Dust and chips get into a rail carriage through the long gap on each side of the rail. This piece closes that gap and wipes the rail as the carriage runs at up to 2 m/s in greasy surroundings.

Take the rail's middle and the carriage's underside as zero. The rail's side is at 7.5 up to height 0.3; from there its shoulder slopes inward and up at 45 degrees. The piece is carried by a steel strip 0.5 thick, at heights 0.3 to 0.8, with its inner edge at 8.8 and a length of 55.4 over its ends, which are bent up with an outer radius of 0.8. Above it, a plastic retainer leaves room up to height 0.8 from 7.9 outward, and up to 1.0 at 7.1. The end seals' rubber faces stand 55.4 apart, and no gap may remain there. The rail enters from either end. Drag must stay at a few newtons per carriage. 400,000 a year.

The lip has to bend easily, seal in grease and stay on a thin steel edge. Nitrile rubber, moulded and vulcanised directly onto the strip, does all three.

The rubber butts against the strip's inner edge at 8.8 mm and laps under it to 9.4 mm, so the bond has two faces. From a heel at 8.1 mm a thin lip reaches in to 7.15 mm, over the rail's shoulder. It tapers from 0.5 to 0.25 mm thick, which keeps its force low. The rail's surface lies at height 0.65 there and the lip's lower edge at 0.4, so the rail lifts it by 0.25 mm and it stays in contact.

The piece is 55.8 mm long, so each end is squeezed 0.2 mm against the end seal. A slanting cut at each end, 1 mm long, leads the rail in.

The part in CadQuery (millimetres):

```python
"""Bottom seal. The lip that wipes the rail's shoulder; its ends butt into the end seals."""

import cadquery as cq

LENGTH = 39.4
CAP_L = 8
STRIP_L, STRIP_OUT, STRIP_Z, STRIP_T = LENGTH + 2 * CAP_L, 12.9, 0.3, 0.5
STRIP_IN, BEND_R, FLANGE_TOP = 8.8, 0.3, 9.5
WIPER_IN, WIPER_OUT = 7.15, 9.4
WIPER_HEEL, WIPER_ROOT, WIPER_EDGE = 8.1, (0.1, 0.6), (0.4, 0.65)  # heights of the lip at its heel and at its edge, which the rail lifts by 0.25
WIPER_NOSE = (0.35, 1)  # lead-in for the rail, across and along
WIPER_BUTT = 0.2  # squeeze at each end
REBATE_Z = STRIP_Z + STRIP_T

end, (across, along) = STRIP_L / 2 + WIPER_BUTT, WIPER_NOSE

lip = (
    cq.Workplane("XZ")
    .polyline([
        (WIPER_HEEL, 0),
        (WIPER_OUT, 0),
        (WIPER_OUT, REBATE_Z),
        (WIPER_HEEL, REBATE_Z),
        (WIPER_HEEL, WIPER_ROOT[1]),
        (WIPER_IN, WIPER_EDGE[1]),
        (WIPER_IN, WIPER_EDGE[0]),
        (WIPER_HEEL, WIPER_ROOT[0]),
    ])
    .close()
    .extrude(end, both=True)
)

nose = (
    cq.Workplane("XY")
    .polyline([(WIPER_IN, end - along), (WIPER_IN + across, end), (WIPER_IN, end)])
    .close()
    .extrude(REBATE_Z)
)

# room for the seal's carrier, whose ends are bent up
seat = (
    cq.Workplane("XY")
    .box(STRIP_OUT - STRIP_IN, STRIP_L, FLANGE_TOP - STRIP_Z, centered=(False, True, False))
    .edges("|X and <Z")
    .fillet(BEND_R + STRIP_T)
    .translate((STRIP_IN, 0, STRIP_Z))
)

result = lip.cut(nose).cut(nose.mirror("XZ")).cut(seat)
```
